- Turns the rotation of a gate actuator's screw into 2,000 N of push or pull on a tubular rod.
- Screw: stainless steel, trapezoidal, 20 mm, eight starts, pitch 2, lead 16, at 57 rpm.
- Rod: 32 mm outside, M32 x 1.5 over 22 mm, with a thin locknut. Its end must lie 34 mm ahead of the nut's rear face, which is the datum. Its angle is set at assembly.
- Tube around it: bore 45.4 mm.
- Anti-turn key: foot 26.1 x 14.6 mm with round ends, centred 16 mm ahead of the datum, its underside 13.5 mm over the axis. It takes 7.7 N m.
- End stops: a flat face meets the datum face. A 26.4 mm disc on the screw's tip meets the nut from inside the rod, 32 mm ahead of the datum.
- -30 to +70 °C, greased once. Yearly need: 20,000.

Acetal runs quietly on polished steel with one greasing. It is turned from rod, so the eight starts and the rod's socket are cut in the same holding and share an axis.

The thread fills the rear 32 mm, or 16 pitches. Each pitch bears on a ring from 18 to 20 mm, about 60 mm², so 2,000 N gives 2.1 MPa. The thread has 0.3 mm of end play, because acetal swells and shrinks far more than the screw.

For the same reason the outside is 44.7 mm in a 45.4 mm bore: at 70 °C it grows by about 0.25 mm.

Ahead of the thread, a relief and 15.5 mm of M32 x 1.5 take the rod. The flat floor behind them is the outer end stop.

The key's pocket is a slot with round ends, milled to 13.5 mm over the axis. That leaves 3.2 mm over the thread. The nut is 50 mm long.

CAD program (CadQuery, mm):

```python
"""Drive nut."""

import math
import cadquery as cq

ROD_D = 32
LEAD = 16
STARTS = 8
NUT_MAJOR, NUT_BORE, NUT_CREST, NUT_GROOVE = 20.5, 18, 0.43, 0.9  # 0.3 of end play, which the acetal needs from -30 to 70 C
NUT_D, NUT_HEAD, NUT_L = 44.7, 32, 50  # the lead thread is in the head, and the rod's socket ahead of it
RELIEF_D = 32.6
RELIEF_W = 2.5
KEY_AT = 16
KEY_L = 26
KEY_W = 14.5
KEY_FLOOR = 13.5


def turned(*points):
    """A solid of revolution about z through (diameter, z) points."""
    return cq.Workplane("XZ").polyline([(d / 2, z) for d, z in points]).close().revolve(360, (0, 0), (0, 1))


def helix(lead, height, radius, z):
    """A right-hand helix about z, from +x at z."""
    # drawn at 1000:1 and scaled down, as makeHelix fits its curve only to 1e-6
    wire = cq.Wire.makeHelix(1000 * lead, 1000 * height, 1000 * radius, cq.Vector(0, 0, 1000 * z))
    return wire.scale(0.001).Edges()[0]


def thread(major, root, crest, groove, lead, starts, length):
    """A right-hand trapezoidal thread along z, with a crest on +x at z = 0."""
    pitch, count = lead / starts, math.ceil(length / lead / 2)  # equal stretches of two turns at most
    rise = length / count
    corners = [(major, -crest / 2), (major, crest / 2), (root, (pitch - groove) / 2), (root, (pitch + groove) / 2), (major, pitch - crest / 2)]
    helices = [helix(lead, rise + 2 * pitch, d / 2, z - pitch) for d, z in corners]
    span = cq.Solid.makeCylinder(major, rise)
    ridge = [cq.Face.makeRuledSurface(a, b).intersect(span).Faces()[0] for a, b in zip(helices, helices[1:])]
    turns = [cq.Location((0, 0, 0), (0, 0, 1), 360 * k / starts) for k in range(starts)]
    flanks = [face.moved(turn) for turn in turns for face in ridge]
    start, end = [
        cq.Face.makeFromWires(cq.Wire.assembleEdges([pick(face.Edges(), key=lambda e: e.Center().z) for face in flanks]))
        for pick in (min, max)
    ]
    places = [cq.Location((0, 0, k * rise), (0, 0, 1), 360 * k * rise / lead) for k in range(count)]
    faces = [start, *[face.moved(place) for place in places for face in flanks], end.moved(places[-1])]
    return cq.Solid.makeSolid(cq.Shell.makeShell(faces))


nut = turned((0, 0), (NUT_D - 2, 0), (NUT_D, 1), (NUT_D, NUT_L - 1), (NUT_D - 2, NUT_L), (ROD_D, NUT_L), (ROD_D, NUT_HEAD + RELIEF_W),
             (RELIEF_D, NUT_HEAD + RELIEF_W), (RELIEF_D, NUT_HEAD), (0, NUT_HEAD))

key = (
    cq.Workplane(cq.Plane(origin=(0, KEY_FLOOR, KEY_AT), xDir=(0, 0, 1), normal=(0, 1, 0)))
    .slot2D(KEY_L, KEY_W)
    .extrude(NUT_D / 2)
)
lead_thread = thread(NUT_MAJOR, NUT_BORE, NUT_GROOVE, NUT_CREST, LEAD, STARTS, NUT_HEAD + 2 * LEAD / STARTS)

result = nut.cut(key).cut(cq.Workplane(obj=lead_thread).translate((0, 0, -LEAD / STARTS)))
```
